In a robot's turning joint, this piece joins a flexible gear cup to the torque sensor above it and sits inside the main bearing. Depths count from the sensor's face. The sensor is centred on 62 mm and held by twelve M8 on an 86 mm circle, with a 5 mm dowel. A seal runs on 135 mm between 26 and 38 mm down. The bearing's inner ring, 120 mm bore and 25 wide (up to 0.1 under), starts at 39; a ring with sixteen M5 on a 112 mm circle clamps it from below. The cup's 64 mm boss bears at 52.4 with eight M10 on a 50 mm circle, and its wall is 101 mm across. A 32 mm cable tube passes through and is glued in. It carries 802 N m of torque and 1600 N m of tilt; 300 a year.

Everything here is round and must run true, so the hub is turned, with the seats of bearing, seal and gear cup cut in one chucking. The M10 screws decide the material. At 802 N m each must hold 802 / 0.025 / 8 = 4 kN by friction, which needs high preload in its thread. I choose 7075-T6 and give them 21.5 mm of thread.

The bearing seat is 24.8 mm long. A ring that is 0.1 mm narrow still stands 0.1 mm proud, so the clamp ring always grips it. Below, a pocket 104.1 mm across leaves the flexing cup 1.5 mm all round. That leaves a wall of 8 mm for the M5 threads, the tightest place in the part.

The boss sits 3 mm deep in a recess that centres it. The seal's land needs anodising against wear.

The model, in FreeCAD:

```python
"""Output hub size 40. The sensor's face lies at z = 30, and depths run down from it."""

import math
import FreeCAD as App
import Part
from FreeCAD import Vector

PLAY = 0.04
BOND = 0.05
DOWEL_PLAY = 0.02

m = 6
out_z = 30
quill = 55
out_d, out_pcd, out_n, out_m = 118, 86, 12, 8
lip = 4
sensor_t = 16
dowel = 5
tube = 32
sensor_screw = 25
race_bore, race_w, race_top = 120, 25, -9
clamp_t, clamp_m, clamp_screw = 5, 5, 16
seal_d = 135
teeth_d, cup_l = 101.6, 28.6
boss_d, boss_t, boss_pcd, boss_m, boss_screw = 64, 6.5, 50, 10, 25

CUP_SCREWS = 16
BOSS_SCREWS = 8
BOSS_SUNK = 3
CUP_ROOM = 1.25
NIP = 0.2  # more than a bearing's ring may lack in width, so that the screws always clamp it
PITCH = {5: 0.8, 8: 1.25, 10: 1.5}
DOWEL_L = 12
UP = Vector(0, 0, 1)
DOWN = Vector(0, 0, -1)

race_low = race_top - race_w
spline_top = race_low - clamp_t - clamp_m - 1 - m  # the clamp ring's screw heads turn over the spline's
cup_end = spline_top + cup_l
collar = quill + 7
cup_room_r = teeth_d / 2 + CUP_ROOM


def circle(pcd, count, z):
    """Places on a bolt circle; they straddle x."""
    places = []
    for k in range(count):
        a = math.radians((180 + 360 * k) / count)
        places.append(Vector(pcd / 2 * math.cos(a), pcd / 2 * math.sin(a), z))
    return places


def turned(outline):
    """A solid of revolution about z; a third number in a corner (radius, z) breaks it."""
    corners = [Vector(p[0], 0, p[1]) for p in outline]
    points = []
    for i, p in enumerate(outline):
        here = corners[i]
        if len(p) == 3:
            for other in (corners[i - 1], corners[(i + 1) % len(corners)]):
                along = other - here
                points.append(here + along * (p[2] / along.Length))
        else:
            points.append(here)
    section = Part.Face(Part.makePolygon(points + [points[0]]))
    return section.revolve(Vector(0, 0, 0), UP, 360)


def tapped_for(places, into, m, engaged):
    """Blind threads that run on past the tips of their screws."""
    pitch = PITCH[m]
    length = engaged + 2 * pitch
    cutters = []
    for place in places:
        cutters.append(Part.makeCylinder(m / 2, length, place, into))
        cutters.append(Part.makeCylinder((m - pitch) / 2, length + 2 * pitch, place, into))
    return cutters


def output_hub_blank():
    bore, spigot, face = (tube + BOND) / 2, (collar - PLAY) / 2, out_d / 2 - 3
    land, boss, end = seal_d / 2, (boss_d + PLAY) / 2, race_low + NIP
    return turned([
        (bore, out_z + 3, 0.4),
        (spigot, out_z + 3, 0.4),
        (spigot, out_z),
        (face, out_z, 0.5),
        (face, lip + 1),
        (land, lip + 1, 1.5),
        (land, race_top),
        (race_bore / 2, race_top),
        (race_bore / 2, end, 0.5),
        (cup_room_r, end, 0.3),
        (cup_room_r, cup_end - BOSS_SUNK),
        (boss, cup_end - BOSS_SUNK, 0.4),
        (boss, cup_end),
        (bore, cup_end),
    ])


def output_hub_holes():
    clamp_pcd = round(cup_room_r + race_bore / 2)
    output_dowel = Vector(-out_pcd / 2, 0, out_z)
    return (tapped_for(circle(out_pcd, out_n, out_z), DOWN, out_m, sensor_screw - sensor_t + out_m + 0.5)
            + [Part.makeCylinder((dowel + DOWEL_PLAY) / 2, DOWEL_L / 2 + 1, output_dowel, DOWN)]
            + tapped_for(circle(boss_pcd, BOSS_SCREWS, cup_end), UP, boss_m, boss_screw - boss_t)
            + tapped_for(circle(clamp_pcd, CUP_SCREWS, race_low + NIP), UP, clamp_m, clamp_screw - clamp_t))


def make_output_hub():
    """Sits in the crossed roller bearing's inner ring, and joins the flexspline to the torque sensor."""
    return output_hub_blank().cut(output_hub_holes()).removeSplitter()


result = make_output_hub()
Part.show(result)
```
